- Upper half of a mitre saw's operating handle, which also houses the switchgear. A lower half closes it from beneath, with tapping screws driven upward.
- Datum: x from the arm's side face, y backward from the hand grip's axis, z from the joint between the halves.
- Two round pegs on the arm lie in the joint: at y = 13, ending at x = 22, and at y = 61, ending at x = 37. They are 16 mm thick at the arm and taper by 1.5° a side toward their ends. Both are cross-drilled for a screw at x = 13.5.
- The grip runs along x and needs 100 mm free for a gloved hand.
- Switch: in the front face at x = 183, body 22 x 38 mm. Breaker: 12 mm neck pointing up at x = 117, y = 91, body 30 mm deep. Capacitor: 14.5 x 18 x 8.5 mm, in the grip at x = 115.
- Two cord bushes in 14 mm holes, centred on the joint: right wall at y = 99, rear wall at x = 72.
- A hand knob at x = 49 to 60, y = 99 has its underside at z = 30; leave 10 mm for fingers.
- Keep clear of a 16 mm upright guide rod at x = 15, y = 99, which reaches down past the joint, and of the motor housing behind, from y = 120.
- 170 N down on the grip. Live parts inside. 4,000 a year.

Live parts and a hand on the same piece call for an insulating, flame-retardant plastic that is also stiff: glass-filled nylon, grade V0, moulded with 2.5 mm walls and drafted upward from the joint.

The grip is half of a 38 x 32 mm oval, with seven low ribs along it and about 140 mm free for the hand. Closed with the lower half it forms a tube with a section modulus of about 1,800 mm³. 170 N at mid-grip, some 72 mm from the grip's root at x = 25, gives about 7 MPa if the screws make the halves act as one. If the halves slide on each other, their own moduli add up to only about 540 mm³ and the stress is about 23 MPa, still well within the strength of glass-filled nylon.

Half-round seats take the pegs, and half holes take the cord bushes, so wires and bushes are laid in before closing. Seven bosses with 3.45 mm pilots receive the screws from below, two of them over the pegs, which their screws pass through.

The roof is 28 mm high over the breaker, whose neck comes through a 12.4 mm hole. Under the hand knob it drops to 16 mm, which leaves 14 mm for fingers. Crossed ribs in the grip are notched to hold the capacitor.

The part in CadQuery (millimetres):

```python
"""Upper handle. The brief's datum lies at x = 35, y = -411, z = 28 here; the axes point the same way."""

import cadquery as cq

DRAFT = 1.5
SHELL = 2.5
ARM_BACK = 35
PEGS, GRIP_Z = ((-350, 72), (-398, 57)), 28  # the handle's pegs: y, end
GRIP_Y, LEG_X, TIP_Y, HANDLE_BACK, CORD_Y = -411, (203, 233), -436, -292, -312
LEG_MID, LEG_RIBS = sum(LEG_X) / 2, (-332, -366, -400)
HANDLE_SCREWS = [(LEG_MID, LEG_RIBS[0]), (LEG_MID, LEG_RIBS[1]), (185, GRIP_Y), (80, -308), (184, -323)]  # none within 25 of the switch's tabs
PEG_SCREW_X = 48.5
LEADS_X = 107
BREAKER = (152, -320, GRIP_Z + 28 - SHELL)
CAPACITOR_X, CAPACITOR = 150, (14.5, 18, 8.5)  # it lies in the grip, across the motor's supply


def rect(u0, u1, v0, v1):
    return [(u0, v0), (u1, v0), (u1, v1), (u0, v1)]


def handle_body(wall=0):
    def block(points, height, r):
        outline = cq.Wire.makePolygon([cq.Vector(x, y, GRIP_Z) for x, y in points], close=True)
        outline = outline.fillet2D(7, outline.Vertices())
        if wall:
            outline = outline.offset2D(-wall, "intersection")[0]
        return (
            cq.Workplane("XY", origin=(0, 0, GRIP_Z))
            .add(outline)
            .toPending()
            .extrude(height - wall, taper=DRAFT)
            .faces(">Z")
            .edges()
            .fillet(r - wall)
        )

    limits = (
        cq.Workplane("XY", origin=(0, 0, GRIP_Z))
        .polyline(rect(0, 300, TIP_Y + wall, 0))
        .close()
        .extrude(30, taper=1)
    )
    grip = (
        cq.Workplane("YZ", origin=(45, GRIP_Y, GRIP_Z))
        .ellipse(19 - wall, 16 - wall)
        .extrude(LEG_MID - 45)
        .intersect(limits)
    )
    leg = block(rect(*LEG_X, TIP_Y - 10, -320), 26, 5).intersect(limits)
    return (
        grip.union(leg)
        .union(block(rect(ARM_BACK + 0.1, 60, GRIP_Y - 21, -335), 24, 5))
        .union(block(rect(66, 150, -335, HANDLE_BACK), 16, 5))  # low under the hand knob
        .union(block(rect(126, LEG_X[1] + 1, -336, HANDLE_BACK - 0.5), 28, 5))
        .union(
            block(
                [(ARM_BACK + 0.6, -366), (88, -366), (110, -335), (110, -316), (72, -328), (ARM_BACK + 0.6, -328)],
                17.2,
                5,
            )
        )
    )


pegs, room = [(PEG_SCREW_X, y) for y, _ in PEGS], handle_body(SHELL)
long, wide, high = (size / 2 + 0.2 for size in CAPACITOR)

body = handle_body()
for dy in (-12, -8, -4, 0, 4, 8, 12):  # ribs along the grip
    rib = (
        cq.Workplane("XY", origin=((75 + 172) / 2, GRIP_Y + dy, GRIP_Z))
        .slot2D(172 - 75 + 1.8, 1.8)
        .extrude(16 * (1 - (dy / 19) ** 2) ** 0.5 + 0.8, taper=1)
    )
    body = body.union(rib)
body = body.cut(room)

inside = handle_body(1)
bosses = (
    cq.Workplane("XY", origin=(0, 0, GRIP_Z + 55))
    .pushPoints(HANDLE_SCREWS + pegs)
    .circle(10.5 / 2)
    .extrude(-55, taper=0.8)
)
# crossed ribs, notched for the capacitor
cradle_top = cq.Workplane("XY", origin=(CAPACITOR_X, GRIP_Y, GRIP_Z + 16))
cradle = cradle_top.rect(22, 1.6).extrude(-16, taper=0.6).union(
    cq.Workplane("XY", origin=(CAPACITOR_X, GRIP_Y, GRIP_Z + 16)).rect(1.6, 40).extrude(-16, taper=0.6)
)
body = body.union(bosses.intersect(inside)).union(cradle.intersect(inside))
body = body.cut(
    cq.Workplane("XY", origin=(CAPACITOR_X, GRIP_Y, GRIP_Z)).rect(2 * long, 2 * wide).extrude(high, taper=1)
)

screws = (
    cq.Workplane("XY", origin=(0, 0, GRIP_Z))
    .pushPoints(HANDLE_SCREWS + pegs)
    .circle(3.45 / 2)
    .extrude(30, taper=0.6)
)
body = body.cut(screws.intersect(room))
body = body.cut(cq.Workplane("XY", origin=BREAKER).circle(12.4 / 2).extrude(SHELL, taper=1))

play = 0.06
for y, end in PEGS:
    peg = (
        cq.Workplane("YZ", origin=(ARM_BACK, y, GRIP_Z))
        .circle((16 + play) / 2)
        .extrude(end + play - ARM_BACK, taper=DRAFT)
    )
    body = body.cut(peg)

window = (  # the switch's window
    cq.Workplane("XY", origin=(0, 0, GRIP_Z))
    .polyline(rect(LEG_MID - 11.4, LEG_MID + 11.4, TIP_Y - 5, TIP_Y + 8))
    .close()
    .extrude(19.1, taper=1)
)
cord = cq.Workplane("YZ", origin=(LEG_X[1] - 6, CORD_Y, GRIP_Z)).circle(14 / 2).extrude(11)
leads = cq.Workplane("XZ", origin=(LEADS_X, HANDLE_BACK + 1, GRIP_Z)).circle(14 / 2).extrude(7)

result = body.cut(window).cut(cord).cut(leads)
```
